Behind the cylinder head of a diesel engine a bracket holds the air cleaner, and also serves as the rear lifting point when the bare engine is moved on upright slings. With the lower of two M10 threads in the head's upright rear face as datum (y across, z up), the other thread is at y −66, z +43; the cleaner has two M8 threads at y −134, z +10 and +66, in a parallel face 50 mm further back, and the rocker cover rises above z +70 with its side at y −7. The cleaner weighs 1.5 kg and shakes with the engine, the bare engine is put at 335 kg on two lifting points, and 200 brackets are needed a year.

Two jobs meet here: a light cleaner that shakes all the time, and an engine's weight now and then. A single 5 mm sheet of S235, laser cut and bent twice into a Z, does both and needs no tool of its own.

The bends run upright. The web that bridges the 50 mm to the cleaner therefore stands on edge, 150 mm deep, under the cleaner's weight.

The plate on the head runs up into a lobe of 28 mm radius with a 30 mm eye. The hole starts 20 mm outside the rocker cover's side, so the hook passes beside it. Even the whole engine would be 335 x 9.81 = 3.3 kN. Beside the eye at least 2 x 13 x 5 = 130 mm² of steel would carry it, at 25 MPa. That holds for upright slings only, since a leaning one would bend the thin plate.

Holes are 11 mm for the head's M10 bolts and 9 mm for the cleaner's M8.

The model, in CadQuery:

```python
"""Air cleaner bracket. It is the rear lifting eye too; the hook passes beside the rocker cover.

The origin lies on the engine's crank axis, with x forward, y across and z up.
The datum, the lower M10 thread in the head's rear face, is at (-70, 34, 382).
"""

from math import acos, atan2, cos, degrees, dist, radians, sin
import cadquery as cq


def polar(r, angle, about=(0, 0)):
    return about[0] + r * cos(radians(angle)), about[1] + r * sin(radians(angle))


CLEAR = {8: 9, 10: 11}
BLOCK_X0 = -70
CLEANER_X = -120
REAR_EYE_AT = (62, 492)
CLEANER_BRACKET_SPOTS, CLEANER_SPOTS = [(-32, 425), (34, 382)], [(-100, 392), (-100, 448)]


def band(plane, a, r, b, s):
    """The outline of a band drawn round two wheels (centre, radius)."""
    along = degrees(atan2(b[1] - a[1], b[0] - a[0]))
    spread = degrees(acos((r - s) / dist(a, b)))
    start = polar(r, along - spread, a)
    return (
        plane.moveTo(*start)
        .lineTo(*polar(s, along - spread, b))
        .threePointArc(polar(s, along, b), polar(s, along + spread, b))
        .lineTo(*polar(r, along + spread, a))
        .threePointArc(polar(r, along + 180, a), start)
        .close()
    )


t = 5
block_face = cq.Workplane("YZ", origin=(BLOCK_X0 - t, 0, 0))
cleaner_face = cq.Workplane("YZ", origin=(CLEANER_X, 0, 0))

# folded sheet, with an inside bend radius of t
sheet = (
    cq.Workplane("XY", origin=(0, 0, 350))
    .moveTo(CLEANER_X + t, -122)
    .lineTo(CLEANER_X + t, -66 - t)
    .tangentArcPoint((t, t))
    .lineTo(BLOCK_X0 - 2 * t, -66)
    .tangentArcPoint((2 * t, 2 * t))
    .lineTo(BLOCK_X0, 52)
    .lineTo(BLOCK_X0 - t, 52)
    .lineTo(BLOCK_X0 - t, -66 + 2 * t)
    .tangentArcPoint((-t, -t))
    .lineTo(CLEANER_X + 2 * t, -66 + t)
    .tangentArcPoint((-2 * t, -2 * t))
    .lineTo(CLEANER_X, -122)
    .close()
    .extrude(150)
)
eye = band(block_face, (10, 450), 40, REAR_EYE_AT, 28).extrude(t)

bracket = (
    sheet.union(eye)
    .cut(block_face.pushPoints(CLEANER_BRACKET_SPOTS).circle(CLEAR[10] / 2).extrude(t))
    .cut(block_face.pushPoints([REAR_EYE_AT]).circle(30 / 2).extrude(t))
    .cut(cleaner_face.pushPoints(CLEANER_SPOTS).circle(CLEAR[8] / 2).extrude(t))
)

result = bracket
```
